The front of a ski trainer's fan case lets air in and carries a drag dial. Measure forward from its rim plane, on the fan's axis. The rear half's rim lies 50 mm behind; four 4.8 mm screws join them, 231.5 mm from the axis at 28, 100, 187 and 305 degrees. A guard band, 222.7 mm in outer radius, enters the rim by 5.8 mm and needs backing. The fan ring spins between 138 and 177 mm radius and reaches 29 mm forward. The dial, 336 mm across with a 10.3 mm bore, turns at 54.6 mm. Its grille is open from 101 to 135.5 mm radius, and its three 60 degree vanes sweep 22 to 126 mm radius at 4.8 mm. Its lever needs 66 degrees of travel, with ten marked settings. ISO 13857 asks a long reach from grille to blades. 15,000 a year.

The dish is moulded in ABS with 3 mm walls. Under the grille it drops into a well 50 mm deep, so a finger has to go down and then outward to reach a blade. The well passes the fan ring with 4 mm to spare.

Its floor has three 66 degree windows, which the vanes uncover or all but close. Ribs under the floor stiffen the bridges between them. A hollow pedestal rises from the middle to carry the dial on a 10 mm pivot; a solid one would sink as it cooled.

Two fins on the face stop the lever at both ends, each propped by a leg. Ten shallow ticks mark the settings.

The rim is stepped for the guard band, and 34 ribs stand behind the band's edge, each sloped to lead it in. Four hooded lugs put the screws outside the band, in 5.3 mm holes. Drafted walls let the mould open along the axis.

The part in CadQuery (millimetres):

```python
"""Cover."""

from math import radians, tan
import cadquery as cq

CASE_R = 226
DISH_H = 54
CASE_WALL = 3
OUTLET = 50
LUGS, LUG_R, LUG_W, LUG_H, BOSS_R, BOSS_SEAT = (28, 100, 187, 305), 242, 54, 28, 231.5, 17
SCREEN_R = 222.7
SCREEN_T = 0.8
RIB_PITCH, RIB_START = 10, 8  # degrees between the ribs behind the screen, and from a lug to the first
GRILLE_OUT = 135.5
DAMPER_R = 168
FINS = (103.5, 180.5)
LEVER_HALF = 5.6
WINDOW = 66
WELL_R, WELL_H, WELL_T, WINDOW_R = 127, 50, 2.5, (26, 124.5)
PEDESTAL, DAMPER_GAP, RUBBER_T = 8, 0.6, 2.4  # friction washer of 3 mm, squeezed by a fifth
PIVOT_TOP = DAMPER_GAP + PEDESTAL + 3 + RUBBER_T


def turn(body, angle):
    """A body turned about z."""
    return body.rotate((0, 0, 0), (0, 0, 1), angle)


def around(body, angles):
    """Copies of a body at these angles about z."""
    return cq.Workplane().newObject([turn(body, a).val() for a in angles])


def turned(*points):
    """A profile of (r, z) corners, revolved about z."""
    return cq.Workplane("XZ").polyline(points).close().revolve(360, (0, 0, 0), (0, 1, 0))


def sector(inner, outer, angle, z, depth):
    """Part of a ring, centred on the x axis, from z down."""
    plane = cq.Workplane("XY", origin=(0, 0, z))
    y = 2 * outer * tan(radians(angle / 2))
    wedge = plane.polyline([(0, 0), (2 * outer, -y), (2 * outer, y)]).close().extrude(-depth)
    return plane.circle(outer).circle(inner).extrude(-depth).intersect(wedge)


def tray(width, length, height, corner, edge, draft=1, start=0):
    """A drafted block with round corners and a round top edge."""
    outline = cq.Sketch().rect(width, length).vertices().fillet(corner)
    body = cq.Workplane("XY", origin=(0, 0, start)).placeSketch(outline).extrude(height - start, taper=draft)
    if edge:
        body = body.faces(">Z").edges().fillet(edge)
    return body


def fin(low, high):
    """A rib between two rectangles, each (z, inner x, outer x, half width)."""
    (z0, a0, b0, w0), (z1, a1, b1, w1) = low, high
    side = cq.Workplane("XZ").polyline([(a0, z0), (b0, z0), (b1, z1), (a1, z1)]).close().extrude(5, both=True)
    section = cq.Workplane("YZ").polyline([(-w0, z0), (w0, z0), (w1, z1), (-w1, z1)]).close().extrude(300, both=True)
    return side.intersect(section)


def dish_body(inset):
    """A dish's outside, or with inset its inside, with a step in the rim for the screen."""
    r, top, step = CASE_R - inset, DISH_H - inset, 6 if inset else 9
    rim = [(r + 0.5, -OUTLET)] if inset else []
    body = turned((0, -OUTLET if inset else 0), *rim, (r, 0), (r - 0.15, step), (r - 1.8, step), (r - 3.3, top), (0, top))
    return body.faces(">Z").edges().fillet(19 - inset)


def lug_body(inset):
    """The hood round a cover screw, which reaches to the middle of the outlet."""
    size = (80 - 2 * inset, LUG_W - 2 * inset)
    if inset:
        body = tray(size[0] + 0.6, size[1] + 0.6, LUG_H - inset, 15 - inset, 11 - inset, 0.7, -OUTLET / 2)
    else:
        lower = tray(*size, OUTLET / 2, 15, 0, 0.7).rotate((0, 0, 0), (1, 0, 0), 180)
        body = tray(*size, LUG_H, 15, 11).union(lower)
    pocket = (
        tray(32 + 2 * inset, 11.5 + 2 * inset, LUG_H + 2 - BOSS_SEAT + inset, 5.5 + inset, 0)
        .rotate((0, 0, 0), (1, 0, 0), 180)
        .translate((BOSS_R + 10, 0, LUG_H + 2))
    )
    return body.translate((LUG_R - 40, 0, 0)).cut(pocket)


def screen_ribs(angles):
    """Ribs from lug to lug, each with a lead-in, that stand behind the screen's edge and keep it out of the fan."""
    back, lugs = SCREEN_R - SCREEN_T, sorted(angles)
    places = []
    for a, b in zip(lugs, [*lugs[1:], lugs[0] + 360]):
        count = (b - a) // RIB_PITCH
        places += [a + RIB_START + i * (b - a - 2 * RIB_START) / (count - 1) for i in range(count)]
    return around(fin((0, back - 4.5, back - 1.7, 0.7), (DISH_H, back - 5, back + 11, 1.2)), places)


def dish(angles, screw_hole, fins=()):
    body = dish_body(0)
    for f in fins:
        body = body.union(f)
    body = body.union(around(lug_body(0), angles)).cut(around(lug_body(CASE_WALL), angles))
    body = body.cut(dish_body(CASE_WALL).cut(screen_ribs(angles)))
    boss = (
        turned((0, -OUTLET / 2), (4.6, -OUTLET / 2), (5.1, BOSS_SEAT - 1), (0, BOSS_SEAT - 1))
        .translate((BOSS_R, 0, 0))
        .union(fin((-OUTLET / 2, BOSS_R, LUG_R - 1.5, 0.7), (BOSS_SEAT - 1, BOSS_R, LUG_R - 1.5, 1.1)))
    )
    hole = cq.Workplane("XY").circle(screw_hole / 2).extrude(OUTLET / 2, both=True).translate((BOSS_R, 0, 0))
    return body.union(around(boss, angles)).cut(around(hole, angles))


def well_body(inset):
    """The outside, or with inset the inside, of the well under the damper's grille."""
    low, wall = DISH_H - WELL_H - WELL_T + inset, WELL_T - inset
    return turned((0, low), (WELL_R + wall, low), (GRILLE_OUT + wall, DISH_H), (0, DISH_H))


top, floor, x = DISH_H, DISH_H - WELL_H, DAMPER_R + 3
stops = [turn(fin((top - 12, x, 221, 2), (top + 10, x + 0.5, 200, 1.2)), a) for a in FINS]
leg = fin((top - 1, 0, 30, 1.4), (top + 9, 0, 5, 1.1))
legs = [turn(turn(leg, s * 94).translate((x + 2, 0, 0)), a) for a, s in zip(FINS, (-1, 1))]
seat_z, first, last = top + DAMPER_GAP + PEDESTAL, FINS[0] + LEVER_HALF, FINS[1] - LEVER_HALF
thirds = [sum(FINS) / 2 + a for a in (0, 120, 240)]

part = dish(LUGS, 5.3, stops + legs).union(well_body(0)).cut(well_body(WELL_T))

# hollow pedestal and pivot for the damper
part = part.cut(cq.Workplane("XY", origin=(0, 0, floor)).circle(15).extrude(7, both=True))
part = part.union(
    turned(
        (1.7, top - 5), (4.3, top - 5), (4.5, seat_z - 3), (13.7, seat_z - 3), (14.6, floor - WELL_T),
        (17.5, floor - WELL_T), (16.6, seat_z), (5, seat_z), (5, top + PIVOT_TOP), (1.7, top + PIVOT_TOP),
    )
)

# inlet windows in the well's floor, and ribs under it between them
part = part.cut(around(sector(*WINDOW_R, WINDOW, floor, WELL_T), thirds))
part = part.union(around(fin((floor - 14, 18, 70, 0.8), (floor - 1, 15.5, WELL_R, 1)), [a + 60 for a in thirds]))

# ticks for settings 1 to 10
ticks = cq.Workplane("XY", origin=(0, 0, top)).polarArray(188, first, last - first, 10).rect(26, 1).extrude(-0.3)
part = part.cut(ticks)

result = part
```
